Front cover of a hot-swap drive tray; it carries the lever and latch. x from the centreline, y forward from the screen's rear face, z from mid-height.

1. Screen: 0.6 thick, honeycombed in the middle; inner faces of its flanges at z ±12.6, reaching y 16.6 above and 11.8 below. Rail tabs 1.8 thick lie behind it, with wider holes in line with its own. Screws 3 × 10 from behind at (−32.4, 0), (30, 0), reaching y 8.2. Hole 2.6 at (−38, 0), slot 4.4 × 2.6 at (38.2, 0). Tongues 3.7 × 0.6 at x −9.4 and 7, z 12, reach y 18.3. Spring strip on the upper flange: six hooks 6.5 wide, every 16.4 from x −34, dip to z 12.0 at y 14. Side contacts: feet on the screen, in to x −39.6 and 40.4, z ±8.5, lift 1.3; tips are pressed in to x −50.9 and 51.7.
2. Lever: 2.9 pin at x −47.1, y 14.4; cheeks outside z ±10.1. Stop it at 55°, on its cheeks' flat, 4.0 from the axis. Shut, it rests on the cover at y 19.1, and its tooth, 10 high at x 18.3 to 22, reaches in to y 11.7. Spring round the pin: coil 5.3 across, 9.3 long; fixed leg ends at x −49.6, y 5. Per side: 340 N on the pin, 310 N on the stop.
3. Pawl shaft: 3 mm at z 6.4, tapering to 2.6 at its lower end, 24.6 long, at x 21.4, y 2.3, inserted from behind.
4. Button: 10.4 × 13 at x 41.1, stroke 3. Skirt ends at y 18; two snap legs 5 wide, above and below, hook at y 13.5.
5. Light guides: 1.9 × 2.2, x 49.3, z −0.9 and 3.5.
6. Air: 0.6 l/s.
7. Envelope: x −53.2 to 53.8, z ±14, y to 27. V-0.
8. 500,000 yearly.

So many seats in one piece call for a moulding. PC-ABS V0 meets the flame class, and the tool opens front to back, with a slide above and one below for the pivot.

The lever sets the heaviest sections. Two lugs about 4 mm thick carry the pin: 340 / (2.9 × 4) = 29 MPa. Shoulders beside them stop the lever at 55° over about 4.3 × 3 mm, or 24 MPa.

Two pegs locate the cover on the screen. Bosses of 6 mm with 2.4 mm holes take the screws, and slots under the upper band take the tongues, which hold that edge between the screws.

Three air passages, each about 14 × 20.6 mm, are separated by 1.2 mm partitions.

The pawl's shaft drops into notches open to the rear, which the screen closes. The button's pocket has a floor at y 15 that ends its stroke, and a ledge behind it for snap legs.

CAD program (CadQuery, mm):

```python
"""Bezel."""

import math

import cadquery as cq

DRAFT = 1
SLIM_DRAFT = 0.6
ROUND = 0.8
PAN_T = 0.8
MID, HEAD_Z = 14, 13.6  # reaches just above the drive's lid
NOSE_Y, NOSE_Z, BEVEL_Y = 25, 10.4, 21  # bevel along the front edges of bezel and lever
SCREWS = [(-32.4, 0), (30, 0)]
PEGS = [(-38, 0), (38.2, 0)]
PEG_D = 2.4
SHIELD_T = 0.6
SHIELD_Z = MID - PAN_T
EYE_W = 7.7
TONGUE_W = 3.7
TONGUE_Z = SHIELD_Z - 1.2
FINGERS = 11
FINGER_PITCH = 8.2
STRIP_X = -38.1
FINGER_X = [STRIP_X + (i + 0.5) * FINGER_PITCH for i in range(FINGERS)]
TONGUES_X = FINGER_X[3], FINGER_X[5]
CONTACT_H = 17
CONTACT_T, FOOT_X, FOOT_LIFT, BED_X = 0.08, -13.6, 1.3, -2.3
RAIL_X = {-1: 53.2, 1: 54}
PIPE_W = 1.9
PIPE_H = 2.2
PIPES_Z = (-0.9, 3.5)
PIPE_NOSE_X = 49.3
PIVOT, OPEN = (-47.1, 14.4), 55
PIN_D = 2.9
CHEEK_R = 4.2
CHEEK_Z = HEAD_Z - 3.5
VENTS_X = (-19.9, -4.7, 10.5)
VENT_PITCH = 15.2
COIL_ROOM = 2.9  # from the pivot to the walls that centre the coil for the pin
BODY_Z, ROOM_Z, BLOCK_Z, LUG_T, SHOULDER_T = SHIELD_Z - 0.9, 10.3, CHEEK_Z - 0.2, 4, 4.3
BLOCK_X, BLOCK_SHOULDER, BLOCK_R, BAND_Y, FACE_Y, BEZEL_FRONT = -41.5, 13, 3.7, 17, 19.1, 24.6
FACE_DROP = 0.4  # the face falls away toward the pivot, so that the lever shuts on it beside the tooth
SIDE_X, BEZEL_X, NOTCH_Y, BEZEL_WALL, PARTITION, PEG_L = 52.6, 53.6, 23.2, 1.6, 1.2, 2.8
BEZEL_FACE = [(SIDE_X, 12), (53, 12.5), (53.1, BAND_Y), (BEZEL_X, BAND_Y), (53.3, BEVEL_Y), (52.4, BEZEL_FRONT, 0.5), (47.6, BEZEL_FRONT, 0.8),
              (46.5, NOTCH_Y), (35.7, NOTCH_Y), (34, BEZEL_FRONT, 1), (30.5, BEZEL_FRONT, 1), (23.9, FACE_Y), (BLOCK_X, FACE_Y - FACE_DROP)]
STOP_H, STOP_REACH, STOP_BACK = 3.4, (9, 7.8, 3.5), [(-45.2, 9), (-44.6, 8), (-45.9, 6.9), (-45.9, 5.7)]
ROOM_Y, ROOM_SLOPE, GROOVE_Z, BOSS_D, BOSS_HOLE_D = 21.6, (24.5, 29.6), BODY_Z - 0.6, 6, 2.4
BUTTON_X = 41.1
BUTTON_W = 10.4
BUTTON_H = 13
BUTTON_WALL = 1.2
SEAT_Y = 15
SEAT_T = 1.5
LEG_W = 5
PLAY = 0.15
SHAFT_D = 3
SHAFT = (21.4, SHIELD_T + SHAFT_D / 2 + 0.2)
TOOTH_H = 10
TOOTH_PLAY = 1.3


def outline(*corners):
    """A sketch through corners (u, v) or (u, v, radius)."""
    sketch = cq.Sketch().polygon([c[:2] for c in (*corners, corners[0])])
    for u, v, radius in (c for c in corners if len(c) == 3):
        sketch = sketch.reset().vertices(cq.selectors.NearestToPointSelector((u, v, 0))).fillet(radius)
    return sketch.reset()


def prism(points, z, height):
    return cq.Workplane("XY", origin=(0, 0, z)).polyline(points).close().extrude(height)


def block(x0, x1, y0, y1, z0, z1):
    return (cq.Workplane("XY").box(abs(x1 - x0), abs(y1 - y0), abs(z1 - z0), centered=False)
            .translate((min(x0, x1), min(y0, y1), min(z0, z1))))


def drawn(span, y0, y1, draft=DRAFT, radius=0):
    """A rectangle (x0, x1, z0, z1) at y0, drawn to y1 and shrinking by the draft on its way."""
    x0, x1, z0, z1 = span
    sections = []
    for inset in (0, abs(y1 - y0) * math.tan(math.radians(draft))):
        section = cq.Sketch().rect(abs(x1 - x0) - 2 * inset, abs(z1 - z0) - 2 * inset)
        if radius:
            section = section.vertices().fillet(radius - inset).reset()
        sections.append(section)
    start, end = sections
    return (cq.Workplane("XZ", origin=((x0 + x1) / 2, y0, (z0 + z1) / 2))
            .placeSketch(start, end.moved(cq.Location(cq.Vector(0, 0, y0 - y1)))).loft(ruled=True))


def drawn_disc(x, z, d, y0, y1, draft=DRAFT):
    """A disc at y0, drawn to y1 and shrinking by the draft on its way."""
    inset = abs(y1 - y0) * math.tan(math.radians(draft))
    return (cq.Workplane("XZ", origin=(x, y0, z)).circle(d / 2)
            .workplane(offset=y0 - y1).circle(d / 2 - inset).loft(ruled=True))


def bezel_rooms():
    """What the core takes out of the bezel from behind"""
    rear, inside = SHIELD_T, FACE_Y - BEZEL_WALL
    left, right = VENTS_X[0] - VENT_PITCH / 2 - PARTITION / 2, VENTS_X[-1]
    tube_w, tube_h = BUTTON_W / 2 + BUTTON_WALL + 0.1, BUTTON_H / 2 + BUTTON_WALL + 0.1
    rooms = drawn((right, RAIL_X[1] + BED_X - 1, -ROOM_Z, ROOM_Z), rear, BEZEL_FRONT, radius=ROUND)  # latch and light pipes, open to the last air passage
    rooms = rooms.intersect(prism([(right, rear), (SIDE_X, rear), (SIDE_X, ROOM_Y), (ROOM_SLOPE[1], ROOM_Y), (ROOM_SLOPE[0], inside), (right, inside)],
                                  -HEAD_Z, 2 * HEAD_Z))
    rooms = rooms.union(drawn((BLOCK_X + 0.6, left, -ROOM_Z, ROOM_Z), rear, inside, radius=ROUND))  # behind the lever's label land
    rooms = rooms.cut(drawn((BUTTON_X - tube_w, BUTTON_X + tube_w, -tube_h, tube_h), SEAT_Y - SEAT_T, BEZEL_FRONT, -DRAFT))
    boss_x, rib = SCREWS[1][0], PEG_D / 2 + 0.1
    ribs = [(BLOCK_X, left + 0.5, -rib, rib), (boss_x, PEGS[1][0] + rib, -rib, rib), (boss_x - PARTITION / 2, boss_x + PARTITION / 2, -BODY_Z, 0)]
    for x, z in SCREWS:  # screw bosses, and the ribs that tie them and carry the pegs
        rooms = rooms.cut(drawn_disc(x, z, BOSS_D, rear, BEZEL_FRONT, -SLIM_DRAFT))
    for span in ribs:
        rooms = rooms.cut(drawn(span, rear, BEZEL_FRONT, -SLIM_DRAFT))
    for (x, z), floor in zip(SCREWS, (inside, ROOM_Y)):
        rooms = rooms.union(drawn_disc(x, z, BOSS_HOLE_D, rear, floor - 0.5, SLIM_DRAFT))
    rooms = rooms.union(block(left + PARTITION + 1, right, rear, rear + 0.4, -ROOM_Z + 0.5, ROOM_Z - 0.5))  # the partitions stand off the honeycomb
    for x in VENTS_X:  # air passages
        w = (VENT_PITCH - PARTITION) / 2
        rooms = rooms.union(drawn((x - w, x + w, -ROOM_Z, ROOM_Z), rear, FACE_Y, radius=ROUND))
    x, seat = PIVOT[0] - COIL_ROOM, PIVOT[1] - COIL_ROOM
    for x1, z, front in ((x + 2, BLOCK_Z - LUG_T, seat), (BLOCK_X - 1, BODY_Z - SHOULDER_T, seat - SEAT_T)):  # the lever spring's fixed leg
        rooms = rooms.union(drawn((x, x1, -z, z), rear, front, SLIM_DRAFT, ROUND / 2))
    return rooms


def coil_room():
    """The seat of the lever spring, open to the front"""
    z = BLOCK_Z - LUG_T
    room = drawn((-BEZEL_X, PIVOT[0] + COIL_ROOM, -z, z), PIVOT[1] - COIL_ROOM, FACE_Y, -SLIM_DRAFT)
    return room.cut(block(-BEZEL_X - 1, PIVOT[0] - COIL_ROOM, 0, BLOCK_SHOULDER, -HEAD_Z, HEAD_Z))


rear, nose = SHIELD_T, PIVOT[1] + BLOCK_R
plan = outline((-SIDE_X + 0.2, rear), (SIDE_X - 0.2, rear), *BEZEL_FACE, (BLOCK_X - 0.1, nose),
               (PIVOT[0] - BLOCK_R + 0.1, nose, BLOCK_R - 0.2), (PIVOT[0] - BLOCK_R, BLOCK_SHOULDER), (-SIDE_X, BLOCK_SHOULDER))
bezel = cq.Workplane("XY", origin=(0, 0, -HEAD_Z)).placeSketch(plan).extrude(2 * HEAD_Z)
half = [(rear, BODY_Z - 0.7), (rear + 0.7, BODY_Z - 0.15), (BAND_Y, BODY_Z), (BAND_Y, HEAD_Z), (BEVEL_Y, HEAD_Z - 0.1), (NOSE_Y, NOSE_Z)]
bezel = bezel.intersect(
    cq.Workplane("YZ", origin=(-BEZEL_X, 0, 0))
    .polyline(half + [(y, -z) for y, z in reversed(half)]).close()
    .extrude(2 * BEZEL_X)
)

angle = math.radians(OPEN)
along, across = cq.Vector(-math.cos(angle), -math.sin(angle), 0), cq.Vector(math.sin(angle), -math.cos(angle), 0)
stop = [(cq.Vector(*PIVOT, 0) + across * (CHEEK_R - 0.2) + along * s).toTuple()[:2] for s in STOP_REACH]
for way in (-1, 1):  # flats under the lever's cheeks
    bezel = bezel.cut(prism([(-BEZEL_X, stop[0][1]), stop[0], stop[2], (BLOCK_X, PIVOT[1] - CHEEK_R), (BLOCK_X, NOSE_Y), (-BEZEL_X, NOSE_Y)],
                            way * BLOCK_Z, way * HEAD_Z))
    bezel = bezel.union(prism([*stop[1:], *STOP_BACK], way * BLOCK_Z, way * STOP_H))
    face, h = way * RAIL_X[way], CONTACT_H / 2 + 0.3  # room for a side contact's foot, and the bed of its tip
    bezel = bezel.cut(block(face + way * (FOOT_X - 0.2), face, 0, rear + CONTACT_T + FOOT_LIFT, -h, h))
    bezel = bezel.cut(drawn((face + way * BED_X, face, -h, h), rear, BLOCK_SHOULDER, SLIM_DRAFT))

bezel = bezel.cut(bezel_rooms()).cut(coil_room())
bezel = bezel.cut(cq.Workplane("XY", origin=(*PIVOT, -HEAD_Z)).circle(PIN_D / 2 + 0.1).extrude(2 * HEAD_Z))
for x in FINGER_X[::2]:  # grooves under the finger strip's hooks
    bezel = bezel.cut(drawn((x - EYE_W / 2, x + EYE_W / 2, GROOVE_Z, HEAD_Z), rear, BAND_Y, SLIM_DRAFT))
for x in TONGUES_X:  # a groove leads each tongue into a slot under the band
    w, h = TONGUE_W / 2 + 0.6, SHIELD_T / 2 + 0.4
    bezel = bezel.cut(drawn((x - w, x + w, TONGUE_Z - h, TONGUE_Z + h), rear, FACE_Y, SLIM_DRAFT))
for z, w in ((ROOM_Z - 1, SHAFT_D + 0.2), (-HEAD_Z, SHAFT_D - 0.1)):  # notches for the pawl's shaft
    bezel = bezel.cut(cq.Workplane("XY", origin=(SHAFT[0], SHAFT[1] - 1, z)).slot2D(2 + w, w, 90).extrude(HEAD_Z - ROOM_Z + 1))

w, h = BUTTON_W / 2 + PLAY, BUTTON_H / 2 + PLAY  # front openings
bezel = bezel.cut(drawn((BUTTON_X - w, BUTTON_X + w, -h, h), SEAT_Y, BEZEL_FRONT, -SLIM_DRAFT, ROUND))
bezel = bezel.cut(block(BUTTON_X - LEG_W / 2 - 0.3, BUTTON_X + LEG_W / 2 + 0.3, SEAT_Y - SEAT_T, SEAT_Y, -h, h))
bezel = bezel.cut(block(VENTS_X[-1], SHAFT[0] + 1.4, FACE_Y - BEZEL_WALL, FACE_Y, -TOOTH_H / 2 - TOOTH_PLAY, TOOTH_H / 2 + TOOTH_PLAY))
w, h = PIPE_W / 2 + PLAY, PIPE_H / 2 + PLAY
for z in PIPES_Z:
    bezel = bezel.cut(drawn((PIPE_NOSE_X - w, PIPE_NOSE_X + w, z - h, z + h), BEZEL_FRONT, BEVEL_Y, -DRAFT))
for x, z in PEGS:
    bezel = bezel.union(drawn_disc(x, z, PEG_D, rear, -PEG_L).faces("<Y").edges().fillet(ROUND))

result = bezel
```
